This shaft carries torque from three planet pins to the customer's pulley. Stations are in mm from the mounting face, negative forwards.

- Pulley: 12 bore, 4 x 4 x 25 key at the tip; the shaft ends at −38.
- Two bearings, 12 bore, 15.8 across the inner rings. These lie at −4.96 to 1.04 and at 9 to 15. The rear one needs a shoulder.
- A 0.3 shim and a DIN 471 12 x 1 circlip close the front ring.
- Planet pins: ends 4.025 across and 4 long, pressed in from behind on a 21.6 circle. The planets' washers bear at station 21.
- The sun's tip, 6.96 across, ends at station 21 and mustn't rub.
- Fixed parts leave 38 across from station 16.5 to 21.

Loads: up to 5.9 N m when the motor drives. When the closed brake stops a moving load, its grip of up to 1.9 N m on the motor shaft becomes 1.9 × 7.2 / 0.9 = 15.2 N m here, as the gears' friction (efficiency 0.9) helps to hold the load, so 470 N a pin. Also 200 N sideways at −25.5. Up to 250 rpm, greased, indoors. 5,000 a year.

Shaft and planet carrier are one piece, so no joint between them has to carry the 15.2 N m. I turn it from 42CrMo4 bar bought at 30 HRC, which needs no hardening afterwards, then mill the keyway and grind the seats.

The rear bearing stops at a 15.5 mm collar, which touches only the inner ring. Behind it a 31 mm disc, 4 mm thick, takes the full length of the pin ends in countersunk 4 mm holes. It starts at station 17, 0.5 mm clear of the fixed parts. A recess 9 mm across and 1 mm deep keeps the sun's tip off the disc.

The circlip groove is 11.5 mm across. Bending there is 200 × 20.3 / 149 = 27 MPa, and the brake's torque adds 15,200 / 299 = 51 MPa of shear. Together they come to √(27² + 3 × 51²) = 92 MPa, low for this steel. The keyway is 4 mm wide, 2.5 mm deep and open at the tip. A centre hole in the tip supports the shaft for grinding.

The model, in FreeCAD:

```python
"""Output shaft. Shaft and planet carrier in one; z = 0 is the mounting face."""

import math
import FreeCAD as App
import Part
from FreeCAD import Vector

LEAD = 0.4  # lead-in chamfers
SHAFT_D, SHAFT_L, SHAFT_CHAMFER = 12, 38, 0.5  # shaft 12 h7
H7, K5 = -0.01, 0.005  # the middle of a shaft's tolerance
KEY_W, KEY_DEPTH, KEY_L = 4, 2.5, 25
CENTRE_D, CENTRE_DRILL, CENTRE_DEPTH = 3.2, 1.6, 4  # centre hole of 60 degrees
B6901 = (12, 24, 6, 15.8)
OUT_WIDTH = B6901[2]
FRONT_BEARING_AT = -5
SPACER_L = 8
PRELOAD = 0.04  # the inner spacer is so much shorter, which takes the play out of the pair, back to back
SHIM_T = 0.3
CIRCLIP_T = 1
CIRCLIP_D = 11.5
CIRCLIP_GROOVE = 1.1
SPACER_AT = FRONT_BEARING_AT + OUT_WIDTH
BACK_BEARING_AT = SPACER_AT + SPACER_L
COLLAR_AT = BACK_BEARING_AT + OUT_WIDTH
INNER_RING_AT = FRONT_BEARING_AT + PRELOAD
MODULE = 0.4
SUN_Z = 15
PLANET_Z = 39
ORBIT = MODULE * (SUN_Z + PLANET_Z) / 2
CARRIER_D = 31
CARRIER_AT = 17
CARRIER_T = 4
COLLAR_D = 15.5
SUN_ROOM, SUN_ROOM_DEPTH = 9, 1
PIN_END_D = 4
PIN_CSK = 4.5
SUN_AT = CARRIER_AT + CARRIER_T


def polar(r, angle):
    return r * math.cos(math.radians(angle)), r * math.sin(math.radians(angle))


def circle_of(pcd, count, start=0):
    return [polar(pcd / 2, start + 360 * k / count) for k in range(count)]


def slope(angle):
    return math.tan(math.radians(angle))


PIN_HOLES = circle_of(2 * ORBIT, 3)


def section(*points):
    """Half a lengthwise section through (diameter, z) points, to be revolved."""
    corners = [Vector(d / 2, 0, z) for d, z in points]
    return Part.Face(Part.makePolygon(corners + corners[:1]))


def bore(points):
    """The section of the room inside a bore."""
    return section((0, points[0][1]), *points, (0, points[-1][1]))


def wall(d, z0, z1, front=0, rear=0):
    """A diameter from z0 to z1 with chamfered ends; a bore's chamfers are negative."""
    return ([(d - 2 * front, z0)] if front else []) + [(d, z0 + abs(front)), (d, z1 - abs(rear))] + ([(d - 2 * rear, z1)] if rear else [])


def revolve(face):
    return face.revolve(Vector(0, 0, 0), Vector(0, 0, 1), 360)


GROOVE_AT = INNER_RING_AT - SHIM_T - CIRCLIP_T
OUTPUT_OUTSIDE = [*wall(SHAFT_D + H7, -SHAFT_L, GROOVE_AT, SHAFT_CHAMFER), *wall(CIRCLIP_D, GROOVE_AT, GROOVE_AT + CIRCLIP_GROOVE),
                  *wall(SHAFT_D + K5, GROOVE_AT + CIRCLIP_GROOVE, COLLAR_AT), *wall(COLLAR_D, COLLAR_AT, CARRIER_AT), *wall(CARRIER_D, CARRIER_AT, SUN_AT, LEAD, LEAD)]

shaft = revolve(bore(OUTPUT_OUTSIDE))

# centre hole
cone, drilled = (CENTRE_D - CENTRE_DRILL) / 2 / slope(30) - SHAFT_L, CENTRE_DEPTH - SHAFT_L
shaft = shaft.cut(revolve(section((0, -SHAFT_L), (CENTRE_D, -SHAFT_L), *wall(CENTRE_DRILL, cone, drilled), (0, drilled + CENTRE_DRILL / 2 / slope(70)))))

# keyway, open at the shaft's end
key_x, key_end = SHAFT_D / 2 - KEY_DEPTH, KEY_L - SHAFT_L
left, right = Vector(key_x, -KEY_W / 2, key_end - KEY_W / 2), Vector(key_x, KEY_W / 2, key_end - KEY_W / 2)
sides = Part.makePolygon([left, Vector(key_x, -KEY_W / 2, -SHAFT_L), Vector(key_x, KEY_W / 2, -SHAFT_L), right])
round_end = Part.Arc(right, Vector(key_x, 0, key_end), left).toShape()
keyway = Part.Face(Part.Wire([*sides.Edges, round_end])).extrude(Vector(KEY_DEPTH, 0, 0))
shaft = shaft.cut(keyway)

# room for the sun
shaft = shaft.cut(Part.makeCylinder(SUN_ROOM / 2, SUN_ROOM_DEPTH, Vector(0, 0, SUN_AT - SUN_ROOM_DEPTH)))

# countersunk pin holes
pin_hole = revolve(bore(wall(PIN_END_D, CARRIER_AT, SUN_AT, rear=-(PIN_CSK - PIN_END_D) / 2)))
for x, y in PIN_HOLES:
    shaft = shaft.cut(pin_hole.translated(Vector(x, y, 0)))

result = shaft
Part.show(result)
```
